A servo's output must take torque from a 7-tooth pinion (module 0.4, 25°, Ø3.76 mm, 6.02 mm away, z −0.2 to 4.45) at 23:7 and pass up to 0.221 N m to a control arm, turning 95° each way. It is fixed to a Ø1.4 mm potentiometer shaft that ends at z 3.7 and is flatted to 1.1 mm from z 1.7; a loose gear lies below at z −0.1, a Ø4.86 mm bearing guides it from z 4.8 to 6.5, and the surrounding wall is 5.0 mm from the axis up to a roof at z 5.5. Fixed stops, 3.0 to 5.0 mm from the axis and z 4.6 to 5.5, have faces at ±110° from the side opposite the pinion, and the arm fits a 4.8 mm, 20-tooth spline from z 6.5 to 9.3, held by a 2 mm tapping screw that enters 3.9 mm; damp hull, 300,000 a year.

Any joint between teeth and spline would add play, so wheel, lug, journal and spline are one acetal moulding.

The wheel has 23 teeth and a 4.4 mm face. Over ±95° the teeth opposite the pinion never mesh, so a 30° lug fills two gaps there. It rises to z 5.35 and meets the stops over 0.75 mm of height.

The 4.8 mm journal has 0.06 mm of play in its bearing. The spline continues at the same diameter, so the gear passes up through the bearing.

The potentiometer's shaft enters a bore that is round at first and then D-shaped. Two small ribs crush against the flat and take out angular play, which would otherwise show as position error.

A ring cored 2.8 mm deep from below leaves walls of 1.1 and 1.4 mm in place of a solid hub that would sink. The screw's 1.6 mm pilot hole is 4.5 mm deep and ends 0.9 mm above the shaft's bore.

CAD program (CadQuery, mm):

```python
"""Output gear. Last wheel, stop lug, journal and spline in one piece."""

from math import acos, atan2, cos, hypot, pi, radians, sin, sqrt, tan
import cadquery as cq

COVER_H, MIDDLE_H, DECK_H, TOWER_H = 5.5, 10.4, 6.7, 4.2
ROOF_T = 1
GATE_D = 0.7
MODULES, PRESSURE_ANGLE = [0.2, 0.25, 0.35, 0.4], 25
PINION_TEETH, WHEEL_TEETH = [10, 10, 8, 7], [50, 39, 28, 23]
PINION_R, WHEEL_R = [1.24, 1.59, 1.81, 1.88], [4.9, 4.92, 4.8, 4.9]  # over the tips
PINION_SHIFTS = [0.2, 0.45, 0.2, 0.3]  # each wheel takes the shift that closes its mesh at the tight centres
TIGHT_CENTRES = [5.75, 6, 6, 6]
FACES = [0.7, 0.9, 2, 4.4]  # face widths of the four wheels
THINNING = 0.03  # of each tooth, in modules
ROOT_CLEARANCES, ROOT_FULLNESS = [0.05, 0.03, 0.05, 0.05], 0.9  # under the mate's tip, and the weight of the elliptic fillet there
END_PLAY = 0.15
WHEEL_GAP = 0.2
BORE_LEAD_IN = 0.1
PRESS = 0.02
BITE = 0.1
GEAR_GATE_R, GEAR_DIMPLE_DEPTHS = [2.4, 3.4, 2.2, 3.4], [0.3, 0.3, 0.3, 0.1]  # each wheel's gate lies in a dimple of its underside
SEAM_Z = COVER_H + MIDDLE_H
TOWER_Z = SEAM_Z + DECK_H + TOWER_H
ROOF_Z = TOWER_Z - ROOF_T
GEAR_Z = [SEAM_Z + sum(FACES[:k]) + (k + 1) * WHEEL_GAP for k in range(4)]  # undersides of the wheels
STOP_Z = GEAR_Z[3] + FACES[3] + WHEEL_GAP  # underside of the fixed stops
BEARING_Z = STOP_Z + WHEEL_GAP  # underside of the output bearing's boss
SPLINE_D, SPLINE_ROOT_D, SPLINE_TEETH, SPLINE_H, SPLINE_CHAMFER = 4.8, 4.4, 20, 2.8, 0.15
OUTPUT_BORE_D, OUTPUT_BORE_DEPTH = 1.6, 4.5
COLLAR_D, COLLAR_PLAY, CRUSH_RIB_R, CRUSH_RIB_PITCH = 6, 0.1, 0.15, 0.6
OUTPUT_CORING_R, OUTPUT_CORING_DEPTH, CORING_ROUND = (1.8, 2.7), 2.8, 0.4
LUG_ANGLE = 30
POT_SHAFT_D = 1.4
POT_FLAT = 1.1
POT_SPIGOT_L, POT_KEY_L = 1.7, 2  # in the output gear: first round, then with the flat


def polar(radius, angle):
    return radius * cos(angle), radius * sin(angle)


def sector_plan(inner, outer, start, end):
    """A piece of a ring between two angles."""
    a, b, middle = radians(start), radians(end), radians(start + end) / 2
    return (
        cq.Workplane("XY")
        .moveTo(*polar(inner, a))
        .lineTo(*polar(outer, a))
        .threePointArc(polar(outer, middle), polar(outer, b))
        .lineTo(*polar(inner, b))
        .threePointArc(polar(inner, middle), polar(inner, a))
        .close()
    )


def involute(angle):
    return tan(angle) - angle


def gear_plan(stage, is_wheel, first_tooth):
    """Involute teeth; below the mate's last contact each root is one elliptic fillet. One tooth stands at the angle first_tooth."""
    module, alpha, centres = MODULES[stage], radians(PRESSURE_ANGLE), TIGHT_CENTRES[stage]
    all_teeth = PINION_TEETH[stage] + WHEEL_TEETH[stage]
    working = acos(module * all_teeth / 2 * cos(alpha) / centres)
    teeth, tip, mate_tip, shift = PINION_TEETH[stage], PINION_R[stage], WHEEL_R[stage], PINION_SHIFTS[stage]
    if is_wheel:
        teeth, tip, mate_tip = WHEEL_TEETH[stage], mate_tip, tip
        shift = (involute(working) - involute(alpha)) * all_teeth / (2 * tan(alpha)) - shift
    base = module * teeth / 2 * cos(alpha)
    mate_base = centres * cos(working) - base
    foot = hypot(base, max(centres * sin(working) - sqrt(mate_tip ** 2 - mate_base ** 2), 0))
    root = centres - mate_tip - ROOT_CLEARANCES[stage]
    radii = [foot + (tip - foot) * (k / 5) ** 1.5 for k in range(6)]

    def half(radius):
        return (pi / 2 + 2 * shift * tan(alpha) - THINNING) / teeth + involute(alpha) - involute(acos(base / radius))

    # The fillet's corner lies where the flank's tangent meets the root's
    gap = pi / teeth
    start = cq.Vector(*polar(foot, half(foot)))
    flank = cq.Vector(*polar(1, half(foot) - acos(base / foot)))
    outward = cq.Vector(*polar(1, gap))
    corner = start + flank * ((root - start.dot(outward)) / flank.dot(outward))

    def fillet_point(t):
        a, b, c = (1 - t) ** 2, 2 * ROOT_FULLNESS * t * (1 - t), t ** 2
        point = (start * a + corner * b + outward * (root * c)) * (1 / (a + b + c))
        return hypot(point.x, point.y), atan2(point.y, point.x)

    # Radius and angle of the points along one side of a tooth
    side = [(r, half(r)) for r in radii]
    fillet = [fillet_point(k / 8) for k in range(9)]

    plan = cq.Workplane("XY").moveTo(*polar(root, radians(first_tooth) - gap))
    for k in range(teeth):
        middle = radians(first_tooth) + 2 * pi * k / teeth
        plan = (
            plan.spline([polar(r, middle - a) for r, a in fillet[-2::-1]], includeCurrent=True)
            .spline([polar(r, middle - a) for r, a in side[1:]], includeCurrent=True)
            .threePointArc(polar(tip, middle), polar(tip, middle + half(tip)))
            .spline([polar(r, middle + a) for r, a in side[-2::-1]], includeCurrent=True)
            .spline([polar(r, middle + a) for r, a in fillet[1:]], includeCurrent=True)
        )
    return plan.close()


def wheel_plan(stage, toward):
    """The wheel of a stage, with a gap toward its pinion."""
    return gear_plan(stage, True, toward + 180 / WHEEL_TEETH[stage])


def serration_plan(tip_d, root_d, teeth, z):
    """V teeth with a land at tip and root."""
    tooth = [(root_d / 2, -0.4), (tip_d / 2, -0.12), (tip_d / 2, 0.12), (root_d / 2, 0.4)]
    points = [polar(r, (k + share) * 2 * pi / teeth) for k in range(teeth) for r, share in tooth]
    return cq.Workplane("XY", origin=(0, 0, z)).polyline(points).close()


def key_plan(diameter, across_flat):
    """The D section that keys a gear to its shaft."""
    return cq.Sketch().circle(diameter / 2).push([(across_flat, 0)]).rect(diameter, diameter, mode="s").reset()


def keyed_bore_plan():
    """Two crush ribs on the flat keep the output gear's key free of play at any tolerance."""
    bore, rib_x = key_plan(POT_SHAFT_D - PRESS, POT_FLAT - PRESS), POT_FLAT - POT_SHAFT_D / 2 + CRUSH_RIB_R - BITE / 2
    ribs = [(rib_x, -CRUSH_RIB_PITCH / 2), (rib_x, CRUSH_RIB_PITCH / 2)]
    return bore.push(ribs).circle(CRUSH_RIB_R, mode="s").reset()


def gate_dimple(stage):
    """It keeps the gate's pip clear of what lies under the wheel."""
    return (
        cq.Workplane("XY")
        .center(GEAR_GATE_R[stage], 0)
        .circle(GATE_D / 2 + 2 * BORE_LEAD_IN)
        .extrude(GEAR_DIMPLE_DEPTHS[stage])
    )


collar, neck = BEARING_Z - COLLAR_PLAY - GEAR_Z[3], TOWER_Z - GEAR_Z[3]
top, crown = neck + SPLINE_H, SPLINE_D / 2 - SPLINE_CHAMFER
cone = cq.Solid.makeCone(crown + SPLINE_H, crown, SPLINE_H, cq.Vector(0, 0, neck))
spline = (
    serration_plan(SPLINE_D, SPLINE_ROOT_D, SPLINE_TEETH, neck)
    .extrude(SPLINE_H)
    .intersect(cq.Workplane(obj=cone))
)
coring = (
    cq.Workplane("XY")
    .circle(OUTPUT_CORING_R[1])
    .circle(OUTPUT_CORING_R[0])
    .extrude(OUTPUT_CORING_DEPTH)
    .faces(">Z")
    .edges()
    .fillet(CORING_ROUND)
)

# Wheel, thrust collar, lug and journal; the lug fills two tooth gaps that never mesh
lug = sector_plan(COLLAR_D / 2 + BORE_LEAD_IN, WHEEL_R[3], -LUG_ANGLE / 2, LUG_ANGLE / 2)
gear = (
    wheel_plan(3, 180)
    .extrude(FACES[3])
    .union(cq.Workplane("XY").circle(COLLAR_D / 2 - BORE_LEAD_IN).extrude(collar))
    .union(lug.extrude(ROOF_Z - END_PLAY - GEAR_Z[3]))
    .union(cq.Workplane("XY").circle(SPLINE_D / 2).extrude(neck))
    .union(spline)
)

# Pilot hole of the horn screw
gear = (
    gear.faces(">Z")
    .workplane(origin=(0, 0, top))
    .cskHole(OUTPUT_BORE_D, OUTPUT_BORE_D + 2 * BORE_LEAD_IN, 90, depth=OUTPUT_BORE_DEPTH)
)

# Coring and bore; the flat meets its key before the round of the shaft enters
bore_d = POT_SHAFT_D - PRESS
keyed_bore = cq.Workplane("XY").placeSketch(keyed_bore_plan()).extrude(POT_SPIGOT_L + POT_KEY_L + WHEEL_GAP)
gear = (
    gear.faces("<Z")
    .workplane(origin=(0, 0, 0))
    .cskHole(bore_d, bore_d + 4 * BORE_LEAD_IN, 90, depth=POT_SPIGOT_L + BORE_LEAD_IN)
    .cut(keyed_bore)
    .cut(coring)
    .cut(gate_dimple(3))
)

result = gear
```
